- A spring-loaded pin of 10 mm, with a 0.8 mm chamfer at its tip, locks a hose boom against turning. This part receives the pin, 70 mm from the boom's axis.
- Heights are from the lid's top. The aluminium base plate lies on the lid and is 6 mm thick, with a reamed 15 mm hole in an ear of 15 mm radius.
- The pin's tip stands at 7.5 mm when locked and at 15.5 mm when drawn back. Drawn back, it must pass over freely.
- The locked boom turns with 40 N m, so the pin pushes sideways with 570 N.
- The pin is dropped in by hand, often, by someone who cannot see the hole.
- Outdoors, in spray with grit; water must not stand round the pin.
- 200 a year.

The locked pin stops 1.5 mm above the plate, so the hole has to be raised to meet it. The bush has a 20 mm collar on the plate that rises to 14.5 mm. The pin enters 7 mm deep, and drawn back it clears the top by 1 mm.

With the lead-in and the pin's own chamfer taken off, 5.4 mm carries the load: 570 / (10 x 5.4) = 11 MPa. Stainless 303 takes that and the wear of a gritty pin better than the aluminium plate, and it turns easily.

The bore is 10.5 mm with a 0.8 mm chamfer, so the pin finds it. At 70 mm radius the play lets the boom move only 0.2 degrees each way.

The lower end is 15.05 mm, pressed into the 15 mm hole. The collar's face on the plate takes the tilting load. A 3 mm hole drilled in from one side, just above the plate, drains the bore to below the pin's tip.

The part in FreeCAD (millimetres):

```python
"""Index bush."""

import FreeCAD as App
import Part
from FreeCAD import Vector

BASE_T = 6
INDEX_D, INDEX_COLLAR, INDEX_TOP, INDEX_BORE = 15, 20, 14.5, 10.5  # the pin's bush in the base


def chamfered(profile):
    """A turned half section, (radius, z) or (radius, z, chamfer), as plain points."""
    spots, points = [Vector(p[0], 0, p[1]) for p in profile], []
    for k, (p, spot) in enumerate(zip(profile, spots)):
        near = (spots[k - 1], spots[(k + 1) % len(spots)])
        points += [spot + (n - spot).normalize() * p[2] for n in near] if len(p) > 2 else [spot]
    return points


def turn(profile):
    """A body of revolution about z."""
    points = chamfered(profile)
    face = Part.Face(Part.makePolygon(points + points[:1]))
    return face.revolve(Vector(0, 0, 0), Vector(0, 0, -1), 360)


INDEX_BUSH = [
    (INDEX_BORE / 2, 0.3, 0.3),
    (INDEX_D / 2 + 0.025, 0.3, 0.5),
    (INDEX_D / 2 + 0.025, BASE_T),
    (INDEX_COLLAR / 2, BASE_T),
    (INDEX_COLLAR / 2, INDEX_TOP, 0.5),
    (INDEX_BORE / 2, INDEX_TOP, 0.8),
]

bush = turn(INDEX_BUSH)
drain = Part.makeCylinder(3 / 2, INDEX_COLLAR / 2 - 3 + 0.01, Vector(INDEX_COLLAR / 2 + 0.01, 0, BASE_T + 2.5), Vector(-1, 0, 0))

result = bush.cut(drain)
Part.show(result)
```
